- Shelf for control electronics above a battery pack, inside a dry underwater hull; one per vehicle, 20 a year.
- Datum: middle of the bay; x across, y along.
- Two bulkheads hold its ends in slots 140.6 mm wide, 3.6 mm high and 5 mm deep; the slots' floors are 174 mm apart.
- The pack's top lies 3.7 mm under the slots. Its socket, at x = 0, y = -68, needs a lead through the shelf, in a grommet for a 20 mm hole.
- Controller board, 7 mm above the shelf: M3 holes at x = ±50, y = -19 and 71.
- Reserve battery: M3 ears at x = -63 and -9, y = -53.
- Charge diode, 15 A: M3 ears at x = 23 and 61, y = -55. It sheds heat into the shelf.
- Under 0.5 kg in all; shaken in transport.

Only 3.7 mm is free over the pack, too little for locking nuts, which are 4 mm tall in M3. The screws need their threads in the shelf itself, which must also spread the diode's heat. A flat plate of aluminium 5052, 3 mm thick, does both: M3 gets six turns in it.

The plate is 140 × 173.4 mm. That leaves 0.6 mm in the slots' width, height and length, so it slides in as the bulkheads close and needs no screws of its own. The corners are rounded by 3 mm.

Laser cutting gives the outline and the 20 mm grommet hole without a tool, so a new module only means new holes. Four M3 holes are tapped for battery and diode. Four of 4.2 mm take pressed-in standoffs for the board, again with nothing thick below.

The part in build123d (millimetres):

```python
"""Control deck."""

from collections import namedtuple
from build123d import *

PLAY = 0.3  # from each end of the plate to its slot's floor
BULKHEAD_PITCH = 178
BULKHEAD_T = 14
POCKET = 5
BAY_L = BULKHEAD_PITCH - BULKHEAD_T + 2 * POCKET - 2 * PLAY
PLUG_Y = 68
PLUG_HOLE_D = 20
DECK_W = 140
DECK_T = 3.04
BOARD_Y = 26
BOARD_HOLES = (100, 90)
Module = namedtuple("Module", "size ear sockets")  # ear: one of the two screws
MODULES = {
    "Speed controller": Module((26, 48, 10), (0, 28), {"motor": (0, -16), "feed": (0, 16)}),
    "Bus block": Module((96, 22, 16), (52, 0), {"a": (-38, 0), "b": (0, 0), "c": (38, 0), "plus": (24, 0), "minus": (-24, 0), "signal": (12, 0)}),
    "Contactor": Module((36, 36, 28), (22, 0), {"in": (-10, 0), "out": (9, -10), "coil": (9, 10)}),
    "Fuse block": Module((44, 44, 14), (26, 0), {"pack 1": (-14, 0), "pack 2": (-14, 14), "plus": (14, 0), "minus": (0, -14),
                                                  "tie": (0, 14), "aux": (14, 14), "charge": (-14, -14)}),
    "Computer": Module((84, 96, 30), (0, 52), {"power": (32, -38), "lan": (14, -38), "imu": (32, -20), "serial": (32, 38), "mast": (12, 38)}),
    "Converter": Module((28, 50, 14), (0, 29), {"in": (0, -16), "computer": (6, 16), "switch": (-6, 0), "enable": (6, 0)}),
    "Ethernet switch": Module((48, 28, 14), (28, 0), {"1": (-18, -7), "2": (-6, -7), "3": (6, -7), "4": (18, -7), "5": (-18, 7), "up": (0, 7), "power": (18, 7)}),
    "Inertial unit": Module((30, 40, 18), (0, 24), {"usb": (0, 10)}),
    "Reserve battery": Module((44, 54, 22), (27, 0), {"board": (-10, -16)}),
    "Charge diode": Module((30, 24, 14), (19, 0), {"in": (7, 0), "out": (-7, 0)}),
}
DECKS = {
    "Drive deck": [("Speed controller", -38, -45), ("Speed controller", 0, -45), ("Speed controller", 38, -45),
                   ("Bus block", 0, 10), ("Contactor", 34, 52), ("Fuse block", -36, 52)],
    "Computer deck": [("Computer", -20, 22), ("Converter", 46, -40), ("Ethernet switch", -36, -50), ("Inertial unit", 46, 40)],
    "Control deck": [("Reserve battery", -36, -53), ("Charge diode", 42, -55)],
}


def deck_screws(name):
    return [(x + s * MODULES[kind].ear[0], y + s * MODULES[kind].ear[1]) for kind, x, y in DECKS[name] for s in (1, -1)]


STANDOFFS = [(sx * BOARD_HOLES[0] / 2, BOARD_Y + sy * BOARD_HOLES[1] / 2) for sx in (1, -1) for sy in (1, -1)]
STANDOFF_D = 4.2


def deck_hole(name):
    """Over the pack's socket."""
    return 0, PLUG_Y if name == "Drive deck" else -PLUG_Y


def deck_outline(name):
    with BuildSketch() as outline:
        RectangleRounded(DECK_W, BAY_L, 3)
        with Locations(deck_hole(name)):
            Circle(PLUG_HOLE_D / 2, mode=Mode.SUBTRACT)
    return outline.sketch


name = "Control deck"

with BuildPart() as plate:
    extrude(deck_outline(name), amount=-DECK_T)
    with Locations(*deck_screws(name)):
        Hole(1.5)
    if name == "Control deck":
        with Locations(*STANDOFFS):
            Hole(STANDOFF_D / 2)

result = plate.part
```
